This piece closes the mouth of an oil-filled damper tube (bore 21 mm) and guides an 8 mm rod. Measure from its outer end, the nose.

- The tube is rolled over the nose to a 17 mm opening. A rolled bead, centred 3 mm behind the nose, reaches in to 19.2 mm diameter with a section radius of 3.1 mm.
- It holds, from the nose inward: a press-in wiper 8 × 14 × 3.5/5 (housing 4.5 mm deep), a wrapped bush 8 × 10 × 12, a U-cup 8 × 14 × 4 (housing 5.5 mm long) with its lips to the oil, and a steel plate 18 mm across and 3 mm thick, which must stay captive.
- A 16 mm stop ring on the rod must reach that plate.
- An O-ring 16.5 × 2.5 seals it in the tube.

Oil at up to 196 bar, or the stop ring, loads it outward with 5,800 N in all. Length at most 32 mm. 100,000 a year.

Everything hangs on one axis, so I turn the guide from 6061 bar, with the bush seat and the seal's land cut in one chucking. The temper is T4 because the rim at the oil end is swaged over the plate and must bend without cracking. That rim is 1 mm thick and closes to 16.6 mm, which holds the plate and lets the 16 mm ring through.

Between bush and seal stands a land 1.5 mm long, bored 8.15 mm. It backs the seal's heel with about 0.1 mm of gap to the rod. Wiper, bush and seal seats open with 20° lead-ins, 1.2 mm long.

The O-ring groove is 16.8 mm at its floor, so the cord is squeezed from 2.5 to 2.1 mm, or 16%. The body is 20.8 mm across and 28.5 mm long, with a groove that matches the bead. On the nose, 5,800 N over the ring from 17 to 20.8 mm gives 51 MPa.

CAD program (CadQuery, mm):

```python
"""Rod guide. The nose is at z = 0; the rim at the oil end is swaged over the support plate."""

from math import radians, tan
import cadquery as cq

EDGE = 0.4  # chamfer on turned edges
LEAD_SLOPE = tan(radians(20))  # of the lead-ins for seals and bush
TUBE_D = 24
WALL = 1.5
BEAD_BACK, BEAD_R, BEAD_DEPTH = 4.5, 1.6, 0.9  # rolled groove behind the mouth
PLUG_D = 20.8  # the guide's body, 0.1 clear of the tube's bore all round
GUIDE_LEAD = 1.2  # at the mouth of each seat
WIPER_D = 14
WIPER_SEAT_L = 4.5
BEARING_D = 10
BEARING_SEAT_L = 13
LAND_BORE, LAND_L = 8.15, 1.5  # backs the seal's heel, 0.09 clear of the rod
SEAL_D = 14
POCKET_L = 5.5
PLATE_T = 3
PLATE_SEAT_D = 18.2
RIM_BORE, RIM_T = 16.6, 1
GLAND_D = 16.8
GLAND_W = 3.3
GUIDE_GLAND = 11  # middle of the groove, from the nose
LAND_Z = WIPER_SEAT_L + BEARING_SEAT_L  # the guide is measured from its nose
POCKET_Z = LAND_Z + LAND_L
PLATE_Z = POCKET_Z + POCKET_L
RIM_Z = PLATE_Z + PLATE_T


def lead_in(d, length, z, direction=1):
    """The cone at the mouth of a bore, wide at the given z."""
    return cq.Workplane(
        obj=cq.Solid.makeCone(
            d / 2 + length * LEAD_SLOPE, d / 2, length, cq.Vector(0, 0, z), cq.Vector(0, 0, direction)
        )
    )


bead = (
    cq.Workplane("XZ")
    .moveTo(TUBE_D / 2 - BEAD_DEPTH + BEAD_R, BEAD_BACK - WALL)
    .circle(BEAD_R + WALL)
    .revolve(360, (0, 0, 0), (0, 1, 0))
)
gland = (
    cq.Workplane("XY", origin=(0, 0, GUIDE_GLAND - GLAND_W / 2))
    .circle(TUBE_D / 2)
    .circle(GLAND_D / 2)
    .extrude(GLAND_W)
)

guide = (
    cq.Workplane("XY")
    .circle(PLUG_D / 2)
    .extrude(RIM_Z + RIM_T)
    .faces(">Z")
    .edges()
    .chamfer(EDGE)
    .cut(bead)
    .cut(gland)
    .faces(">Z")
    .workplane()
    .hole(LAND_BORE)
)

for d, z, length in (
    (WIPER_D, 0, WIPER_SEAT_L),
    (BEARING_D, WIPER_SEAT_L, BEARING_SEAT_L),
    (SEAL_D, POCKET_Z, POCKET_L),
    (PLATE_SEAT_D, PLATE_Z, PLATE_T),
    (RIM_BORE, RIM_Z, RIM_T),
):
    guide = guide.cut(cq.Workplane("XY", origin=(0, 0, z)).circle(d / 2).extrude(length))

for d, z, direction in (WIPER_D, 0, 1), (BEARING_D, WIPER_SEAT_L, 1), (SEAL_D, PLATE_Z, -1):
    guide = guide.cut(lead_in(d, GUIDE_LEAD, z, direction))

result = guide
```
